- The swivel of a phone holder for car vents. It joins the neck of the vent clip to the phone's cradle.
- Datum: the swivel's centre; "up" is toward the cradle.
- Seat below: a 15° half-angle cone, 14.3 mm wide at 2.3 mm down. Pressing ring above: an 18° cone, 14.7 mm wide at 1.7 mm up. The push between them is 30 N.
- Neck: 9.6 mm thick up to 5.4 mm down. From there a 7.2 mm key with flats 6.2 mm apart reaches to 2.2 mm down.
- Fixing: a 2.6 x 8 mm screw, head 4.9 x 2.1 mm, driven from above into the neck.
- A slide passes 6.9 mm up. It must not be touched at any tilt up to 32°.
- It turns without end and must hold 0.17 N m by friction.
- 200,000 a year; -20 to 80 °C.

Both cones touch a sphere of 15 mm. A whole one would reach 7.5 mm up, 0.6 mm into the slide, so the top is cut flat at 3.75 mm. At 32° of tilt the rounded rim then rises to 6.5 mm and stays clear. The price is that beyond about 8° the rim passes part of the ring's contact line; the hold there must be tested.

The ball is moulded in PC-ABS along its axis. The parting line runs round the equator, between the two contact lines, where nothing rubs on it until the ball is tilted by 15°.

A 9 mm core from above takes the screw's head and the driver, and leaves a 3 mm wall at the equator. The head bears on a 1.5 mm web. Below the web, a pocket with two flats and 0.1 mm of play takes the key, so turning the cradle can't loosen the screw.

The part in CadQuery (millimetres):

```python
"""Ball. Up is +Y; the swivel's centre lies at y = BALL_Y, 1.3 mm below the origin."""

from math import radians, sqrt, tan
import cadquery as cq

DRAFT, FINE_DRAFT = 1, 0.5
PLAY = 0.2
ROUND = 0.4
BALL_D = 15
BALL_Y = -1.3
BALL_END_D = 10.5
BALL_END_Y = BALL_Y - sqrt(BALL_D**2 - BALL_END_D**2) / 2
BALL_FLAT, BALL_CORE_D, WEB_Y, HEAD_Y = 3.75, 9, -3.5, -2
KEY_D, KEY_FLATS, KEY_PLAY = 7.2, 6.2, 0.1  # the neck is keyed into the ball
SCREW_D = 2.6


def lean(length, angle):
    return length * tan(radians(angle))


def key(play=0):
    """The end of the neck, with two flats."""
    depth = WEB_Y - BALL_END_Y
    stub = cq.Workplane("XZ", origin=(0, WEB_Y, 0))
    for offset in (0, depth):
        r = KEY_D / 2 + play + lean(offset, FINE_DRAFT)
        flat = KEY_FLATS / 2 + play + lean(offset, FINE_DRAFT)
        x = sqrt(r**2 - flat**2)
        stub = (
            stub.workplane(offset=offset)
            .moveTo(-x, -flat)
            .lineTo(x, -flat)
            .threePointArc((r, 0), (x, flat))
            .lineTo(-x, flat)
            .threePointArc((-r, 0), (-x, -flat))
            .close()
        )
    return stub.loft(ruled=True)


bore, core, rear = SCREW_D / 2 + PLAY, BALL_CORE_D / 2, BALL_Y + BALL_FLAT
ball = (
    cq.Workplane("XY")
    .moveTo(bore, BALL_END_Y)
    .lineTo(BALL_END_D / 2, BALL_END_Y)
    .threePointArc((BALL_D / 2, BALL_Y), (sqrt(BALL_D**2 / 4 - BALL_FLAT**2), rear))
    .lineTo(core + lean(rear - HEAD_Y, DRAFT), rear)
    .lineTo(core, HEAD_Y)
    .lineTo(bore, HEAD_Y)
    .close()
    .revolve(360, (0, 0, 0), (0, 1, 0))
    .faces("%CONE or >Y")
    .edges("%CIRCLE")
    .fillet(2 * ROUND)
    .cut(key(KEY_PLAY))
)

result = ball
```
